- Job: the body of a weatherproof camera housing on a robot's pan-tilt head.
- Each end gets a turned stainless ring, made to suit, that takes an 80 mm window or a cover, with eight M4 screws outside the window's edge. The rings' shoulders, on which the tube's ends bear, are 235 mm apart; a spigot on each, turned to suit the tube's bore, reaches 5 mm into it.
- Two stainless saddles below carry it, 90 mm apart.
- A sun hood around it leaves 110 mm of width.
- The camera's lead, with an 8 mm plug and a 16 mm rubber sleeve 21 mm outside, enters from the side, 116 mm behind the front ring's shoulder.
- Load: its own few kilograms, shaken.
- Rain, salt, sun.
- 40 a year.

The window sets the diameter. Around 80 mm of glass the end rings need room for M4 screws and metal outside them, which comes to 108 mm. That is a stock size of stainless tube and leaves 1 mm on each side under the hood.

The wall is 2 mm. The load would allow less, but rings and saddles are welded on, and a thinner wall burns through and warps more easily. Type 304 matches the parts it is welded to and stands rain and sun bare, but salt stains and pits it, first at the welds and under the rubber sleeve. Before any are made, tube, rings and saddles must change to type 316L, with the welds pickled.

The tube is sawn square to 235 mm, so the cut sets the distance between the rings. One 20 mm hole is drilled through one wall only, 116 mm from the front end. The 21 mm rubber sleeve is squeezed in it and seals, and the plug goes through the sleeve with room to spare. Rolling and welding sheet would add a seam to keep tight.

CAD program (CadQuery, mm):

```python
"""Side tube. It lies along z with its front toward +z; its front end, at the front ring's shoulder, is at z = -34."""

import cadquery as cq

LEAD_HOLE = 20
SIDE_BARREL = dict(r=54, length=295, reach=150)
BARREL_WALL = 2
BEZEL_T = 14
END_RING_L = 20
COVER_T = 6


def make_ring(outer, bore, z0, z1):
    return cq.Workplane("XY", origin=(0, 0, z0)).circle(outer / 2).circle(bore / 2).extrude(z1 - z0)


def barrel_tube(r, length, **_):
    return make_ring(2 * r, 2 * (r - BARREL_WALL), COVER_T + END_RING_L - length, -BEZEL_T - END_RING_L)


lead_hole = (
    cq.Workplane("YZ", origin=(SIDE_BARREL["r"], 0, -SIDE_BARREL["reach"]))
    .circle(LEAD_HOLE / 2)
    .extrude(-8)
)
tube = barrel_tube(**SIDE_BARREL).cut(lead_hole)

result = tube
```
